The main shaft of a breaker's drive runs across a welded sheet frame. Near each end it needs a support, which also has to stop its swing.

All sizes are from the shaft's axis. The bearing comes in a pressed-in housing of 38.05 outside. The frame's floor is 115 below. Behind the shaft a wall slopes 18 degrees from the vertical, running rearward as it goes down; at the axis' height its inner face is 43 away. A deck begins 56 behind the axis, with its top 52 below it.

A crank pin, 12 thick, passes by at a radius of 36. With the breaker open it stands in front of the shaft, 20 degrees above level. It may swing 43.5 degrees downward and must meet a solid stop at both ends; a damper takes most of the blow on opening. The shaft pushes upward with 3.1 kN. Along the shaft 38 is free. Two per breaker, 6,000 a year.

A flat plate can do both jobs, so this is one laser-cut blank of 8 mm S235, welded to the floor and the sloping wall. Its rear edge follows that wall up to 78 above the axis, which gives a long weld against the upward push. Lower down it stops 1 short of the deck's front edge.

The bearing's seat is 38, a press fit for the housing. The load on it is 3,100/(38 x 8) = 10 MPa. Welding would pull a finished bore out of line, so the blank is cut with a smaller hole, and both ribs are bored together in the welded frame.

For the stops I cut a curved slot, 13 wide, round the shaft's axis. The pin has 0.5 on each side, and the slot's round ends catch it after 43.5 degrees. Between slot and seat 10.5 of plate remain.

Below the seat there is a window of 70 x 56 with rounded corners.

The part in OpenSCAD (millimetres):

```openscad
// Bearing rib. It carries the main shaft; the ends of its slot are the shaft's stops.
// x runs rearward and y upward; the shaft's axis is at MAIN, not at the origin.

$fn = 96;

DECK_Z = 120;
TRAY_Z = 3;
TRAY_H = 45;
TRAY_TOP = TRAY_Z + TRAY_H;
FOOT_H = 5;
WALL = 4;
BACK_X = 142;
KNEE_Z = 281;
SLOPE = 18;
FLOOR_Z = TRAY_TOP + FOOT_H;
FLOOR_TOP = FLOOR_Z + WALL;
DECK_X = 186;
RIB_X = 76;
RIB_TOP = 250;
RIB_R = 6;
MAIN = [130, 172];
FULL_SWING = 43.5;
CRANK_R = 36;
PIN_D = 12;
SIDE_CRANK = 160;
PLATE_T = 8;
NEEDLE_D = 32;
HOUSING_WALL = 3;

// The sloping wall's outer face at height z, or a plane so far inside it.
function slope_x(z, inside = 0) =
    BACK_X + (KNEE_Z - z) * tan(SLOPE) - inside / cos(SLOPE);

// Points along an arc, without its last one.
function arc(centre, r, from, to, steps = 48) =
    [for (i = [0 : steps - 1])
        let (a = from + (to - from) * i / steps)
        centre + r * [cos(a), sin(a)]];

// A slot of width w with round ends, along an arc about centre.
module slot_arc(centre, r, from, to, w) {
    polygon(concat(
        arc(centre, r + w / 2, from, to),
        arc(centre + r * [cos(to), sin(to)], w / 2, to, to + 180),
        arc(centre, r - w / 2, to, from),
        arc(centre + r * [cos(from), sin(from)], w / 2, from + 180, from + 360)
    ));
}

module rounded_rectangle(size, r) {
    offset(r = r)
        square([size[0] - 2 * r, size[1] - 2 * r], center = true);
}

module outline() {
    hull() {
        polygon([
            [RIB_X, FLOOR_TOP],
            [DECK_X - 1, FLOOR_TOP],
            [DECK_X - 1, DECK_Z + 5],
            [slope_x(DECK_Z + 20, WALL), DECK_Z + 20],
            [slope_x(RIB_TOP, WALL), RIB_TOP]
        ]);
        translate([RIB_X + RIB_R, RIB_TOP - RIB_R])
            circle(r = RIB_R);
    }
}

seat = NEEDLE_D + 2 * HOUSING_WALL;
shy = 0.5 / CRANK_R * 180 / PI;

module rib() {
    linear_extrude(height = PLATE_T, center = true)
        difference() {
            outline();
            translate(MAIN)
                circle(d = seat);
            translate([MAIN[0], 104])
                rounded_rectangle([70, 56], 12);
            slot_arc(MAIN, CRANK_R, SIDE_CRANK + shy, SIDE_CRANK + FULL_SWING - shy, PIN_D + 1);
        }
}

rib();
```
